A robot's control box, 475 mm wide and 285 mm tall, needs a front door that also carries the 1.5 kg operating pendant and opens for service in a classroom. From the middle of the box's lower front edge, the hinge axis stands 242.5 mm to the left with knuckles at 60 and 225 mm height for welding on; two quarter-turn latches with 16 mm bodies sit 110 mm to the right at the same heights and grip 20.5 mm from the door's outer face to the back of the 1.5 mm box frame. The pendant hangs on two M4 studs at 198 mm height, 100 mm left and 70 mm right, an M4 earth stud goes 160 mm left at 228 mm, a foam seal on the frame is 3 mm thick when shut, and 50 are needed a year.

The latches fix the door's depth: 20.5 mm less the 1.5 mm frame and the 3 mm seal leaves 16 mm. A shallow pan of that depth fits, and its rim does two jobs. It stiffens the sheet, and its edge presses into the foam along all four sides.

I cut it from 1.5 mm DC01 with a laser and fold four sides. The folds stop 4.5 mm short of each corner, so the corners stay open and need neither welding nor a press tool. Steel lets the hinges be welded on. The door is 467 × 277 mm, 4 mm inside the box's edge on every side.

Door and pendant weigh about 3.3 kg with their centre about 240 mm from the hinge: 7.8 N m over knuckles 165 mm apart is 47 N each, light work for the sheet.

The skin has only five holes: two of 4.5 mm for the pendant's studs, two of 16.2 mm for the latches and one of 4 mm for the earth stud. Powder coating finishes it.

CAD program (build123d, mm):

```python
"""Door."""

from dataclasses import dataclass
from math import dist, radians, tan
from build123d import *

BOX_WIDTH, BOX_DEPTH, BOX_HEIGHT, SHEET, SHEET_RADIUS = 475, 221, 285, 1.5, 3
GASKET = 3
DOOR_DEPTH = 16
DOOR_INSET = 4
DOOR_WIDTH, DOOR_HEIGHT, DOOR_Y = BOX_WIDTH - 2 * DOOR_INSET, BOX_HEIGHT - 2 * DOOR_INSET, -GASKET - DOOR_DEPTH
HINGE_LEVELS = (60, BOX_HEIGHT - 60)
LATCH_X = 110
EARTH_X, EARTH_LEVELS = -222, (108, 128, 88)  # the studs of inlet, drive supply and logic supply
STRAP_ON_HOOD, STRAP_ON_DOOR = (30, 120), (-160, 228)
PENDANT_AT = (-180, 18)
PENDANT_GAP = 3
PENDANT_HOOKS = [(80, 180), (250, 180)]
PITCH = {2: 0.4, 2.5: 0.45, 3: 0.5, 4: 0.7, 5: 0.8, 6: 1, 8: 1.25, 10: 1.5, 12: 1.75}
TO_X = Rot(0, 90, 0)
TO_Y = Rot(-90, 0, 0)
FROM_Y = Rot(90, 0, 0)


@dataclass
class Holes:
    """A pattern of like holes. Each place lies at a mouth, with its z pointing out of the piece."""
    places: list
    d: float
    depth: float
    thread: float = 0  # tapped length
    pitch: float = 0  # of a fine thread
    sink: float = 0
    reamed: bool = False
    flat: bool = False

    @property
    def drill(self):
        if not self.thread:
            return self.d
        core = self.d - (self.pitch or PITCH[self.d])
        return round(core + 0.001, 1 if core > 3 else 2)


def outline(corners, plane=Plane.XY):
    """A sketch through corners (u, v); a third number rounds the corner, or chamfers it if negative."""
    points = []
    for k, (u, v, *size) in enumerate(corners):
        if size and size[0] < 0:
            for other in (corners[k - 1], corners[(k + 1) % len(corners)]):
                share = -size[0] / dist((u, v), other[:2])
                points.append((u + (other[0] - u) * share, v + (other[1] - v) * share))
        else:
            points.append((u, v))
    with BuildSketch(plane) as sketch:
        Polygon(*points, align=None)
        for u, v, *size in corners:
            if size and size[0] > 0:
                fillet(sketch.vertices().sort_by_distance((u, v, 0))[0], size[0])
    return sketch.sketch


def revolved(profile, mode=Mode.ADD):
    """Revolves corners (radius, z) about z."""
    revolve(outline(profile, Plane.XZ), Axis.Z, mode=mode)


def drilled(*patterns):
    for holes in patterns:
        r, core = holes.d / 2, holes.drill / 2
        mouth = [(holes.sink / 2 + 1, 1), (r, r - holes.sink / 2)] if holes.sink else [(r, 0.2)]
        wall = [(r, -holes.thread), (core, -holes.thread), (core, -holes.depth)] if 0 < holes.thread < holes.depth else [(r, -holes.depth)]
        point = 0 if holes.flat else core / tan(radians(59))
        with BuildPart(mode=Mode.PRIVATE) as hole:
            revolved([(0, mouth[0][1]), *mouth, *wall, (0, -holes.depth - point)])
        with Locations(*holes.places):
            add(hole.part, mode=Mode.SUBTRACT)


def mirrored(half):
    return half + [(-u, *rest) for u, *rest in reversed(half)]


def channel_section(width, depth, thickness, radius, plane):
    """A bent U that opens toward -v, its outer back on v = 0."""
    inner = width / 2 - thickness
    return outline([*mirrored([(width / 2, -depth), (width / 2, 0, radius + thickness)]),
                    *mirrored([(-inner, -depth), (-inner, -thickness, radius)])], plane)


def back_wall(x, z):
    """A place on the inside of the box's back wall, looking at the door."""
    return Pos(x, BOX_DEPTH - SHEET, z) * FROM_Y


def pendant_place():
    """The lower left corner of the pendant's back, looking at the user."""
    return Pos(PENDANT_AT[0], DOOR_Y - PENDANT_GAP, PENDANT_AT[1]) * FROM_Y


def earth_places():
    """Each earth wire has a stud of its own: three on the back wall, then the door strap's two."""
    return [*(back_wall(EARTH_X, z) for z in EARTH_LEVELS), Pos(SHEET - BOX_WIDTH / 2, *STRAP_ON_HOOD) * TO_X,
            Pos(STRAP_ON_DOOR[0], DOOR_Y + SHEET, STRAP_ON_DOOR[1]) * TO_Y]


def latch_places():
    """Behind the pendant. The lower cam points down; the upper one points up, and keeps the shut door from being lifted off its pins."""
    return [Pos(LATCH_X, DOOR_Y, z) * FROM_Y * Rot(0, 0, 180 * k) for k, z in enumerate(HINGE_LEVELS)]


def door_holes():
    skin = pendant_place() * Pos(0, 0, -PENDANT_GAP)
    return [Holes([skin * Pos(at) for at in PENDANT_HOOKS], 4.5, SHEET), Holes(latch_places(), 16.2, SHEET), Holes(earth_places()[4:], 4, SHEET)]


middle, corner = Pos(0, DOOR_Y, BOX_HEIGHT / 2), SHEET_RADIUS + SHEET
with BuildPart() as piece:
    extrude(channel_section(DOOR_WIDTH, DOOR_DEPTH, SHEET, SHEET_RADIUS, Plane(middle * Rot(0, 0, 180))), DOOR_HEIGHT / 2 - corner, both=True)
    extrude(channel_section(DOOR_HEIGHT, DOOR_DEPTH, SHEET, SHEET_RADIUS, Plane(middle * TO_X * Rot(0, 0, 180))), DOOR_WIDTH / 2 - corner, both=True)
    drilled(*door_holes())

result = piece.part
```
